- Turns a robot's forearm on its fixed post, twice as far as the arm's 70-tooth shoulder pulley turns against the upper arm.
- Datum: underside of the lower bearing. The post's flange lies 1 mm below it.
- Bearings: a matched angular contact pair, back to back, 25 x 37 x 7 mm, at heights 0 to 7 and 19 to 26. A spacer between the inner rings is lapped to suit.
- Belt: T5, 10 mm wide, from height 0.5 to 10.5. Flanges at the shoulder guide it. It already hangs in the arm when the forearm, with this pulley, is lowered into it.
- Forearm: underside at 25.5, with a 50.5 mm register 1 mm deep and four countersunk M3 holes on a 44 mm circle.
- Stops under the forearm come within 34 mm of the axis.
- Torque: 162 N of belt pull at 27.9 mm is 4.5 N m.
- Cleanroom air, 300 a year.

Half of 70 teeth makes 35, and the tips come to 54.9 mm. That leaves room for the bearings inside, so pulley and forearm hub are one piece.

It has no flanges, because it must slide down into a belt that is already in place. The teeth are 12 mm high for a 10 mm belt. Above them the neck is 50.46 mm, less than the 51.4 mm at the tooth roots, so the cutter runs out freely. The neck's end centres the forearm.

The outer rings turn under a belt pull that keeps its direction, and in a loose seat they would creep. Their seats are therefore 0.006 mm under size. A 12 mm lip between them keeps the rings apart, and with the lapped spacer it sets the preload.

Four M3 threads take the torque: 4.5 / 0.022 / 4 = 51 N each. They have about 2 mm of metal toward the bearing and 1.7 mm outside.

I turn it from 7075, which is light at the arm's elbow and strong enough for these threads. The teeth are milled.

The part in build123d (millimetres):

```python
"""Elbow pulley."""

import math
from functools import cache
from build123d import *

UP = (0, 0, 1)
RIGHT = (1, 0, 0)
PITCH = {3: 0.5, 4: 0.7, 5: 0.8, 6: 1.0, 8: 1.25, 30: 1.5}  # metric threads, coarse up to M8
SLIP = 0.04
RING_FIT = 0.006
LEAD_IN = 0.4
EDGE_BREAK = 0.3


def polar(r, degrees, centre=(0, 0)):
    return centre[0] + r * math.cos(math.radians(degrees)), centre[1] + r * math.sin(math.radians(degrees))


def circle_of(d, count, start=0, centre=(0, 0)):
    return [polar(d / 2, start + 360 * k / count, centre) for k in range(count)]


LINK = 190
COLUMN_TOP = 768
ADAPTER_T = 6
ARM_Z = COLUMN_TOP + ADAPTER_T
ARM_H = 42
FOREARM_Z = ARM_Z + ARM_H + 1.5
T5, BELT_BACK, BELT_LAND, BELT_TOOTH = 5, 0.58, 0.42, ((1.325, 0), (0.888, 1.2))  # half a tooth: along, deep
GROOVE_W, GROOVE_FLANK, GROOVE_R, TIP_R = 2 * BELT_TOOTH[0][0], 20, 1, 0.4  # zero-backlash groove for a DIN 7721 belt, its floor drilled round
SHOULDER_TEETH = 70
ELBOW_TEETH = 35
SMALL, IDLER, LARGE = range(3)  # the wheels of a belt
ARM_BELT = (ELBOW_TEETH, SHOULDER_TEETH, 130)
ARM_BELT_W = 10
ROLLER_D, ROLLER_Y = 30, 101  # the upper arm's idler runs on the belt's back: the least size for T5 with steel cords, and its place from the elbow
IDLER_TEETH, IDLER_Y = 17, 85  # the forearm's runs inside the loop
JOINT_BEARING = (25, 37, 7)
JOINT_LIP = 34
ELBOW_BEARING_Z = (792, 811)
ELBOW_NECK, ELBOW_REGISTER, ELBOW_SCREWS = 50.5, 1, circle_of(44, 4, 45)
LOW, HIGH = (Align.CENTER, Align.CENTER, Align.MIN), (Align.CENTER, Align.CENTER, Align.MAX)
CUT = Mode.SUBTRACT


def facing(point, way):
    """A place whose z axis looks along way."""
    return Location(Plane(origin=point, x_dir=RIGHT if abs(way[2]) == 1 else Vector(UP).cross(Vector(way)), z_dir=way))


def on_z(points, z, way=UP, about=(0, 0)):
    return [facing((x + about[0], y + about[1], z), way) for x, y in points]


def disc(d, z0, z1, at=((0, 0),), mode=Mode.ADD):
    with Locations(*on_z(at, z0)):
        Cylinder(d / 2, z1 - z0, align=LOW, mode=mode)


def bore(d, z0, z1, at=((0, 0),)):
    disc(d, z0, z1, at, CUT)


def drill(places, d, depth):
    with Locations(*places):
        Cylinder(d / 2, depth, align=HIGH, mode=CUT)


def tap(places, m, depth):
    """A blind thread, with its core hole three pitches deeper."""
    drill(places, m, depth)
    drill(places, m - PITCH[m], depth + 3 * PITCH[m])


def break_rims(part, rims, size=LEAD_IN, about=(0, 0)):
    """Chamfers the round edges about an upright axis that are given as (diameter, height)."""
    rounds = part.edges().filter_by(GeomType.CIRCLE)
    chamfer([e for e in rounds for d, z in rims if abs(2 * e.radius - d) < 0.15 and (e.arc_center - Vector(*about, z)).length < 0.01], size)


def pitch_radius(teeth):
    return teeth * T5 / (2 * math.pi)


def belt_course(wheels):
    """For wheels (centre, radius; negative on the belt's back): centre, radius, heading on arrival, wrap angle and the straight that follows."""
    runs = []
    for (a, ra), (b, rb) in zip(wheels, wheels[1:] + wheels[:1]):
        lean = math.asin((rb - ra) / math.dist(a, b))
        runs.append((math.atan2(b[1] - a[1], b[0] - a[0]) - lean, math.dist(a, b) * math.cos(lean)))
    return [(c, r, runs[k - 1][0], (math.copysign(1, r) * (runs[k][0] - runs[k - 1][0])) % math.tau, runs[k][1]) for k, (c, r) in enumerate(wheels)]


@cache
def taut_course(belt):
    """The course with the idler pressed against the belt until it is taut."""
    small, large = pitch_radius(belt[0]), pitch_radius(belt[1])
    y, idler = (ROLLER_Y, -ROLLER_D / 2 - BELT_BACK) if belt == ARM_BELT else (IDLER_Y, pitch_radius(IDLER_TEETH))
    touching, low, high = small + (large - small) * y / LINK - idler, 2, large
    for _ in range(40):
        push = (low + high) / 2
        course = belt_course([((0, 0), small), ((touching + math.copysign(push, idler), y), idler), ((0, LINK), large)])
        low, high = (low, push) if sum(abs(r) * wrap + run for _, r, _, wrap, run in course) > belt[2] * T5 else (push, high)
    return course


def pulley_teeth(belt, wheel, z):
    """The toothed section of one of a belt's wheels, its grooves in step with the belt."""
    teeth, course = (belt[0], IDLER_TEETH, belt[1])[wheel], taut_course(belt)
    before = sum(abs(r) * wrap + run for _, r, _, wrap, run in course[:wheel])
    _, r, heading, _, _ = course[wheel]
    first = math.degrees(heading + (T5 / 2 - before) % T5 / r) - 90
    apex = (r - BELT_LAND - GROOVE_W / 2 / math.tan(math.radians(GROOVE_FLANK)), 0)
    with BuildSketch() as groove:
        Polygon(apex, polar(T5, -GROOVE_FLANK, apex), polar(T5, GROOVE_FLANK, apex), align=None)
        fillet(groove.vertices().sort_by(Axis.X)[0], GROOVE_R)
    with BuildSketch(Plane.XY.offset(z)) as section:
        with Locations(Rot(0, 0, first)):
            Circle(r - BELT_LAND)
        with PolarLocations(0, teeth, first):
            add(groove.sketch, mode=CUT)
        fillet([v for v in section.vertices() if math.hypot(v.X, v.Y) > r - BELT_LAND - TIP_R], TIP_R)
    return section.sketch


foot = ELBOW_BEARING_Z[0]
top = FOREARM_Z + ELBOW_REGISTER - foot
with BuildPart() as pulley:
    disc(ELBOW_NECK - SLIP, 0, top)
    extrude(pulley_teeth(ARM_BELT, SMALL, 0), amount=ARM_BELT_W + 2)
    bore(JOINT_LIP, 0, top)
    bore(JOINT_BEARING[1] - RING_FIT, 0, JOINT_BEARING[2])
    bore(JOINT_BEARING[1] - RING_FIT, ELBOW_BEARING_Z[1] - foot, top)
    break_rims(pulley, [(JOINT_BEARING[1], 0), (JOINT_BEARING[1], top), (ELBOW_NECK, top)], EDGE_BREAK)
    tap(on_z(ELBOW_SCREWS, top), 3, 7.5)

result = pulley.part
```
